- Job: cover an air grille on the outside of an equipment box, hold its dust filter, and keep rain out.
- Datum: the grille's centre on the upright wall. The slots cover 100 mm across and 93 mm up.
- Two M4 threads in the wall, 71 mm left and right of the datum.
- Filter: a soft foam block, 112 × 112 × 8 mm, to be pressed to 6 mm against the wall.
- Air: about 17 L/s inward at one grille, and less than that outward at the other.
- Room: 30 mm out from the wall and 130 × 130 mm about the datum. Farther sideways, only a band 15 mm high at the threads' level is free.
- Outdoors, in rain and dust, with rough handling. The filter is changed on site without tools.
- 240 a year.

Rain must not find a straight way in, so slats fall 14 mm over 14 mm of depth at a pitch of 13 mm. Each overlaps the next, and no level line passes between them. Seven gaps of about 7.6 × 104 mm pass 17 L/s at some 3 m/s.

Overlapping slats would need a slide in a mould, which 240 a year don't repay. Sintered PA12 needs no tool.

The body is 118 mm square and 20 mm deep, well inside the free depth. Behind the slats lies a 112 mm pocket, 6 mm deep, whose 4 mm ledge and slats press the foam to the wall. A notch of 8 × 3 mm at the bottom drains it.

Two ears, 4 mm thick and 14 mm high, fit the narrow band and take M4 thumb screws, so cowl and filter come off together by hand.

The model, in build123d:

```python
"""Filter cowl. Two thumb screws free it and its filter from outside; its slats shed the rain. z = 0 lies on the wall, y is up"""

from functools import partial
from build123d import *

CLEAR = {2: 2.4, 2.5: 2.9, 3: 3.4, 4: 4.5, 5: 5.5}
WEEP_D = 3
COWL, COWL_WINDOW, COWL_SCREWS, SLAT_PITCH, SLAT_T = (118, 20), 104, [(71, 0), (-71, 0)], 13, 2.2
FILTER = 112
FILTER_ROOM = 6


def outline(points, r=0):
    """A polygon; a third number at a corner is its radius."""
    with BuildSketch() as sketch:
        Polygon(*[p[:2] for p in points], align=None)
        for p in points:
            if radius := p[2] if len(p) > 2 else r:
                fillet(sketch.vertices().sort_by_distance((*p[:2], 0))[0], radius)
    return sketch.sketch


def panel(length, width, r=0, at=((0, 0),)):
    with BuildSketch() as sketch:
        with Locations(*at):
            RectangleRounded(length, width, r) if r else Rectangle(length, width)
    return sketch.sketch


def discs(d, at=((0, 0),)):
    with BuildSketch() as sketch:
        with Locations(*at):
            Circle(d / 2)
    return sketch.sketch


def slots(length, width, at, angle=0):
    with BuildSketch() as sketch:
        with Locations(*at):
            SlotOverall(length, width, rotation=angle)
    return sketch.sketch


def pad(sketch, axis, start, stop, at=Location(), mode=Mode.ADD):
    """Extrudes a sketch along an axis; it is drawn in (y, z), (x, z) or (x, y)."""
    start, stop = sorted((start, stop))
    plane = Plane(at * {"x": Plane.YZ.offset(start), "y": Plane.XZ.offset(-stop), "z": Plane.XY.offset(start)}[axis].location)
    extrude(plane * sketch, amount=stop - start, dir=plane.z_dir, mode=mode)


cut = partial(pad, mode=Mode.SUBTRACT)
COWL_EAR = 4

(size, depth), half = COWL, COWL_WINDOW / 2
drop = depth - FILTER_ROOM
slats = [outline([(y, FILTER_ROOM), (y + SLAT_T, FILTER_ROOM), (y + SLAT_T - drop, depth), (y - drop, depth)]) for y in (SLAT_PITCH * k - half for k in range(1, COWL_WINDOW // SLAT_PITCH + 1))]
with BuildPart() as part:
    pad(panel(size, size, 6), "z", 0, depth)
    pad(slots(2 * COWL_SCREWS[0][0] + 14, 14, [(0, 0)]), "z", 0, COWL_EAR)
    cut(panel(FILTER, FILTER), "z", 0, FILTER_ROOM)
    cut(panel(COWL_WINDOW, COWL_WINDOW), "z", 0, depth)
    for slat in slats:
        pad(slat, "x", -half, half)
    cut(discs(CLEAR[4], COWL_SCREWS), "z", 0, COWL_EAR)
    cut(panel(8, 2 * WEEP_D, at=[(0, 0)]), "y", -size / 2, -FILTER / 2)

result = part.part
```
